A robot's head nods on this bracket, which rocks about a level crosswise axis on a yoke whose outer faces stand at ±45 mm from the middle. On each side a bush with a shoulder 11.9 mm long and a 9 mm seat fills the space beside the yoke, together with about 1 mm of shims that take up the scatter of the bent widths; on the plus side a servo's arm and link take up 12.8 mm of it, and the link's M3 screw sits 32 ahead of the axis and 7 above. Stop posts of 14 mm diameter reach out 22 mm from the yoke's minus side, 40 ahead and behind and 25.9 below the axis, and must be met at 12° of tilt with up to 340 N. The head's plate rests 20 above the axis on M3 screws at ±42 sideways, 30 ahead and 18 behind, cables rise through the middle, where a key must also reach down to the yoke's four M4 cap screws, on a 42 mm circle and with 7 mm heads, and five brackets are made a year.

The bracket has to straddle the yoke, carry a flat plate and hit two posts, so it is an inverted U of 3 mm mild steel, laser-cut and bent twice.

Its legs stand 116 mm apart inside: the yoke's 90 plus 13 for a bush and its shims on each side, which also clears the servo's link. The bush seats are reamed in line after bending, because the bends' scatter would otherwise tilt the axis.

The minus leg's lower edge is the stop. It lies 10 mm below the axis, which brings it onto the posts at 12°. Contact then falls 44.5 mm from the axis, so the legs are 96 mm long and reach 48 each way.

The top has a 52 mm opening for the cables and for the yoke's screws, whose heads span 49, and four M3 threads for the head's plate. An 8 mm hole in the minus leg, opposite the link's screw, lets a key through to tighten it.

The model, in OpenSCAD:

```openscad
// Cradle. Rocks on the yoke; its origin is on the tipping axis. The hole across from the link's pin lets the key in.

$fn = 96;

YOKE_SCREW_R = 21;
SHEET = 3;
BEND_R = 4;
CRADLE_X = 58;
CRADLE_Y0 = -48;
CRADLE_Y1 = 48;
CRADLE_TOP = 20;
CRADLE_DROP = 10;
CRADLE_BOLTS = [84, 48, 0, -6];
BUSH_SEAT = 9;
TIP_PIN = [-32, 7];
SIDES = [1, -1];
eps = 0.01;

// The four corners of a rectangle.
function corners(w, h, x = 0, y = 0) =
    [for (a = SIDES, b = SIDES) [x + a * w / 2, y + b * h / 2]];

// A rod along x; side is 1 toward +x, -1 toward -x.
module rod(d, start, side, length) {
    translate(start)
        rotate([0, side * 90, 0])
            cylinder(d = d, h = length);
}

// An upright rectangle with its two top corners rounded.
module arch(x, bottom, top, r) {
    hull() {
        translate([-x, bottom])
            square([2 * x, 1]);
        for (side = SIDES)
            translate([side * (x - r), top - r])
                circle(r);
    }
}

// Bent sheet from y0 to y1; r is the inside radius.
module strip(t, r, y0, y1) {
    translate([0, y1, 0])
        rotate([90, 0, 0])
            linear_extrude(y1 - y0)
                difference() {
                    arch(CRADLE_X + t, -CRADLE_DROP, CRADLE_TOP, r + t);
                    arch(CRADLE_X, -CRADLE_DROP - eps, CRADLE_TOP - t, r);
                }
}

difference() {
    strip(SHEET, BEND_R, CRADLE_Y0, CRADLE_Y1);

    rod(BUSH_SEAT, [-70, 0, 0], 1, 140);
    rod(3, [0, TIP_PIN[0], TIP_PIN[1]], 1, 70);
    rod(8, [0, TIP_PIN[0], TIP_PIN[1]], -1, 70);

    linear_extrude(CRADLE_TOP + eps) {
        circle(YOKE_SCREW_R + 5);
        for (c = corners(CRADLE_BOLTS[0], CRADLE_BOLTS[1], CRADLE_BOLTS[2], CRADLE_BOLTS[3]))
            translate(c)
                circle(1.5);
    }
}
```
